- Job: hold the far end of a vacuum gauge's hot wire and connect it to the circuit board outside the vacuum.
- Datum: centre of the header's vacuum face; z into the chamber, y up. Millimetres.
- Header: soda-lime glass bead, 1.1 bore, at x −2.5, y −5.1, z −3 to 0, fused gas-tight round this part, which enters from the vacuum side.
- Circuit board: 1.3 hole on the same axis, z −9.1 to −7.5, soldered.
- Hot wire: tungsten, 0.01 thick, 14.3 Ω cold. It leaves a pin's tip at x 2.5, y −5.6, z 2, runs parallel to z, and needs exactly 20 free.
- Room: chamber bore 17, end wall at z 23.2; a 12 mm disc centred at x 0, y 1.5 fills z 7.0 to 10.3.
- Vacuum to 5 bar; up to 80 °C at the fitting; no plastic, grease or zinc inside.
- Quantity: 10,000 a year.

A single bent wire can be the seal's conductor, the post and the anchor, with no joint between them. It is 1.0 mm nickel-iron alloy 52, which seals to soda-lime glass and is nickel-plated to take solder. The parts list says Kovar, a different alloy that shrinks little more than half as much as this glass; the entry must be changed to alloy 52 before the wire is ordered. The diameter leaves 0.05 mm all round in the bead and 0.15 mm in the board's hole.

The straight leg runs from z −10, 0.9 mm beyond the board, to the arm's centreline at z 22. It passes the 12 mm disc with 0.56 mm to spare. The arm then reaches 6 mm sideways and ends 1 mm past the hot wire, which leaves room for the spot weld. Because the hot wire crosses a round arm, it touches at z 22. That contact sets the 20 mm free length, however much wire is left beyond it.

The bend has a 1.5 mm centreline radius and ends 3.5 mm before the hot wire, so the weld lies on straight stock. The arm clears the end wall by 0.7 mm.

The support adds about 4.3e-7 × 0.037 / 7.85e-7 = 0.02 Ω to the hot wire's 14.3 Ω.

The model, in CadQuery:

```python
"""Filament support. The filament crosses its arm, which fixes the live length.

The origin is the centre of the straight leg's outer end: x -2.5, y -5.1, z -10 from the brief's datum.
"""

import cadquery as cq

PIN_D = 1
PIN_L = 12
FILAMENT_PIN, SUPPORT_PIN = (2.5, -5.1), (-2.5, -5.1)
FILAMENT_FREE = 20
SUPPORT_R = 1.5
SUPPORT_L, SUPPORT_ARM = PIN_L + FILAMENT_FREE, FILAMENT_PIN[0] - SUPPORT_PIN[0] + PIN_D

path = (
    cq.Workplane("XZ")
    .moveTo(0, 0)
    .lineTo(0, SUPPORT_L - SUPPORT_R)
    .tangentArcPoint((SUPPORT_R, SUPPORT_L), relative=False)
    .lineTo(SUPPORT_ARM, SUPPORT_L)
)
support = cq.Workplane("XY").circle(PIN_D / 2).sweep(path)

result = support
```
